- Joins a servo motor's front shield to its stator housing and encloses the front winding head.
- Datum: front joint, z = 0; rear joint at z = 31.5. The body outline is 72 mm square.
- Front shield: spigot for a 58 mm register, 5 mm long, with a radial O-ring. Four M4 screws enter at (32, 12.5) and its quarter turns, reaching z = 10.7.
- Stator housing: spigot of up to 68 mm, 5 mm long, with a radial O-ring. Four M5 screws enter from the rear at (±27.5, ±27.5) and reach 9.9 mm deep.
- Winding head: 56.6 mm across, from z = 10.2 rearward; live, so keep at least 1 mm of air.
- Machine's mounting screws: at (±26.5, ±26.5); heads and keys need 5.5 mm radius from z = 0 to 18.
- 6,000 a year, coolant mist outside.

The corners have to be open in front for the mounting screws and solid behind for the M5 threads. A casting gives both. The thick rear corners suit a gravity die, in A356.

Each corner is scooped to about 20 mm radius as far as z = 20.5. The 11 mm left behind it is tapped through, enough for 9.9 mm of M5. The M4 threads are 12 mm deep and blind.

Round the winding head the inside is bored to 59 mm, not left as cast, which secures 1.2 mm of air. Between this bore and the scoops the wall is only about 1.9 mm at its thinnest. The flats beside it are over 6 mm thick and carry the load. Both registers are bored, with a tapered lead so that the O-rings enter uncut.

The model, in CadQuery:

```python
"""Neck housing."""

from math import radians, tan
import cadquery as cq

FRAME, BEVEL = 72, 7
X_NECK = 19.5
X_HOUSING = 51
NECK_L = X_HOUSING - X_NECK
STOCK = 1
DRAFT = 0.7
CORE_DRAFT = 1.5
CAST_R = 1.5
BAND_H = 0.3
NECK_BAND = 3
FLANGE_REGISTER = 58
HOUSING_REGISTER = 68
SOCKET_L = 5.3
SCOOP_R = 19.7
FLANGE_SCREW = (32, 12.5)
SCOOP_L, NECK_PARTING, SCOOP_DRAFT = 20.5, 25.5, 2.5
NECK_ROOM_D, NECK_MOUTH_D, NECK_WAIST = 59, 62, 8  # bored round the front winding head
TIE_PITCH = 55
PITCH = {2: 0.4, 2.5: 0.45, 3: 0.5, 4: 0.7, 5: 0.8}
TAPS = {"flange": (4, 12)}  # size and depth


def pinwheel(x, y):
    return [(x, y), (-y, x), (-x, -y), (y, -x)]


TIE_SCREWS = pinwheel(TIE_PITCH / 2, TIE_PITCH / 2)


def turned(points):
    """A closed outline of (radius, z) points, revolved about Z."""
    return cq.Workplane("XZ").polyline(points).close().revolve(360, (0, 0, 0), (0, 1, 0))


def drilled_hole(d, depth):
    """Points down from its mouth and ends in a 140 degree point."""
    return turned([(0, 0), (d / 2, 0), (d / 2, -depth), (0, -depth - d / 2 * tan(radians(20)))])


def tapped_hole(d, depth):
    """The tap drill goes three pitches deeper than the thread."""
    thread = cq.Workplane("XY").circle(d / 2).extrude(-depth)
    return drilled_hole(d - PITCH[d], depth + 3 * PITCH[d]).union(thread)


def frame_section(z):
    """The bevelled square of the body."""
    section = (
        cq.Sketch()
        .rect(FRAME, FRAME)
        .vertices().chamfer(BEVEL).reset()
        .vertices().fillet(1.5).reset()
    )
    return cq.Workplane("XY", origin=(0, 0, z)).placeSketch(section)


def parting_band(z, width):
    """The ridge that fettling leaves along a parting line; the underside is dressed flush."""
    section = (
        cq.Sketch()
        .push([(0, BAND_H / 2)])
        .rect(FRAME + 2 * BAND_H, FRAME + BAND_H).reset()
        .vertices().chamfer(BEVEL).reset()
        .vertices().fillet(1.5).reset()
    )
    return cq.Workplane("XY", origin=(0, 0, z)).placeSketch(section).extrude(width / 2, both=True, taper=3)


def socket_outline(register, face, way):
    """From the joint face inward: a 30 degree lead for the O-ring, then the register."""
    r = register / 2
    return [(r + 0.4, face), (r, face + way * 0.7), (r, face + way * SOCKET_L)]


def socket_cut(register, face, way):
    return turned([(FRAME, face), *socket_outline(register, face, way), (0, face + way * SOCKET_L),
                   (0, face - way * 2), (FRAME, face - way * 2)])


def neck_casting():
    back = NECK_L + STOCK
    scoop = (
        cq.Workplane("XY", origin=(0, 0, -STOCK))
        .circle(SCOOP_R + 0.3)
        .extrude(SCOOP_L + STOCK, taper=SCOOP_DRAFT)
        .faces(">Z").edges().fillet(1.5)
    )
    scoops = cq.Workplane("XY").rarray(FRAME, FRAME, 2, 2).eachpoint(lambda loc: scoop.val().moved(loc))
    casting = (
        frame_section(NECK_PARTING)
        .extrude(-(NECK_PARTING + STOCK), taper=DRAFT)
        .cut(scoops)
    )
    casting = (
        casting.edges()
        .filter(lambda e: e.Length() > 15 and 8 < e.Center().z < 11 and min(abs(e.Center().x), abs(e.Center().y)) < 18)
        .fillet(0.8)
    )
    casting = (
        casting
        .union(frame_section(NECK_PARTING).extrude(back - NECK_PARTING, taper=CORE_DRAFT))
        .union(parting_band(NECK_PARTING, NECK_BAND))
    )
    # Room for the front winding head
    small, room, large = FLANGE_REGISTER / 2 - STOCK, NECK_ROOM_D / 2 - STOCK, HOUSING_REGISTER / 2 - STOCK
    core = (
        turned([(0, -STOCK), (small, -STOCK), (small - 0.3, NECK_WAIST), (room - 0.2, NECK_WAIST + 2), (room + 0.2, SCOOP_L + 1),
                (NECK_MOUTH_D / 2 - STOCK - 0.2, SCOOP_L + 3), (NECK_MOUTH_D / 2 - STOCK, NECK_L - SOCKET_L + STOCK),
                (large - 0.2, NECK_L - 2.5), (large, back), (0, back)])
        .edges().filter(lambda e: abs(e.Center().z - (NECK_L - 2.5)) < 0.01)
        .fillet(CAST_R)
    )
    return casting.cut(core)


NECK_ROOM = [(NECK_MOUTH_D / 2, NECK_L - SOCKET_L), (NECK_MOUTH_D / 2, SCOOP_L + 2), (NECK_ROOM_D / 2, SCOOP_L + 0.5), (NECK_ROOM_D / 2, NECK_WAIST + 2),
             (NECK_ROOM_D / 2 - 2, NECK_WAIST)]

flange_hole = tapped_hole(*TAPS["flange"]).rotate((0, 0, 0), (1, 0, 0), 180)
flange_holes = cq.Workplane("XY").pushPoints(pinwheel(*FLANGE_SCREW)).eachpoint(lambda loc: flange_hole.val().moved(loc))
tie_holes = cq.Workplane("XY").pushPoints(TIE_SCREWS).circle(5 / 2).extrude(NECK_L + STOCK)  # M5, through

neck = (
    neck_casting()
    .cut(socket_cut(FLANGE_REGISTER, 0, 1))
    .cut(socket_cut(HOUSING_REGISTER, NECK_L, -1))
    .cut(turned([(0, NECK_ROOM[0][1]), *NECK_ROOM, (0, NECK_WAIST)]))
    .cut(flange_holes)
    .cut(tie_holes)
)

result = neck
```
